- One of two side plates of a fork that holds the pivots of a lifting arm.
- Datum: the foot line, on the column's axis; x points to the rear, z up.
- The foot is welded to a base plate that runs from x = −76 to +78. The plates' inner faces stand 210 mm apart.
- 25 mm shafts pass through both plates at (0, 228) and (0, 440).
- M12 bolts for rubber stops pass at (−47.6, 145.0) and (16.0, 110.9).
- Load on each plate: 4.7 kN down at the lower shaft and about 1.5 kN at the upper one, repeated 1.5 million times.
- Dry, dusty hall.
- 300 a year.

Two shafts must lie parallel in a welded fork, so the plate is kept simple and the accuracy comes last. It is laser-cut from 12 mm S355, and both shaft holes are reamed in line through the pair after welding.

With 0.5 mm lead-ins the hole bears on 11 mm, and 4,700 N / (25 × 11) is 17 MPa.

The foot runs from −68 to +76 mm, inside the base plate's edges. The front edge is upright. The back edge leans forward by 5° to a crown of 52 mm radius, because bending grows towards the foot and the top needs only a sound ring round its shaft. About 24 mm of steel remains between the upper hole and the crown. The stop bolts get 13.5 mm clearance holes.

The model, in CadQuery:

```python
"""Upright, drawn lying flat: x points to the rear, y up from the foot line, and z through the thickness."""

import math
import cadquery as cq

COLUMN_TOP = 1760
FORK_T = 20
FORK_Z = COLUMN_TOP + FORK_T
UPRIGHT_T = 12
UPRIGHT_FRONT = -68
UPRIGHT_BACK = 76
UPRIGHT_R, UPRIGHT_TOP = 52, 2280
SHOULDER_Z = 2220
SPACING = 212
LIFT_LOW, LIFT_HIGH = -19, 50
LINK_W = 76
BUFFER_D = 50
BUFFER_LOW = 72
BUFFER_HIGH = 100
SHAFT = 25
LEAD_IN = 0.5


def towards(start, length, angle):
    return start[0] + length * math.cos(math.radians(angle)), start[1] + length * math.sin(math.radians(angle))


SHOULDER, LEVER_PIVOT = (0, SHOULDER_Z), (0, SHOULDER_Z - SPACING)
LIFT_STOPS = [towards(towards(LEVER_PIVOT, along, -angle), (LINK_W + BUFFER_D) / 2, -90 - angle) for along, angle in ((-BUFFER_LOW, LIFT_LOW), (BUFFER_HIGH, LIFT_HIGH))]
CROWN = (UPRIGHT_FRONT + UPRIGHT_R, UPRIGHT_TOP - UPRIGHT_R - FORK_Z)
BACK_L = math.sqrt((UPRIGHT_BACK - CROWN[0]) ** 2 + CROWN[1] ** 2 - UPRIGHT_R ** 2)
BACK_LEAN = math.degrees(math.atan2(UPRIGHT_BACK - CROWN[0], CROWN[1]) - math.atan2(UPRIGHT_R, BACK_L))

# The upright from the fork base up
upright = (
    cq.Workplane("XY")
    .moveTo(UPRIGHT_FRONT, 0)
    .lineTo(UPRIGHT_BACK, 0)
    .lineTo(*towards(CROWN, UPRIGHT_R, BACK_LEAN))
    .threePointArc(towards(CROWN, UPRIGHT_R, (180 + BACK_LEAN) / 2), (UPRIGHT_FRONT, CROWN[1]))
    .close()
    .extrude(UPRIGHT_T)
)

# Reamed pin holes, with a lead-in at each mouth
upright = (
    upright.faces(">Z").workplane(origin=(0, 0, 0))
    .pushPoints([(x, z - FORK_Z) for x, z in (SHOULDER, LEVER_PIVOT)])
    .hole(SHAFT)
    .edges(cq.selectors.RadiusNthSelector(0))
    .chamfer(LEAD_IN)
)

# Lift stop holes
upright = (
    upright.faces(">Z").workplane(origin=(0, 0, 0))
    .pushPoints([(x, z - FORK_Z) for x, z in LIFT_STOPS])
    .hole(13.5)
)

result = upright
```
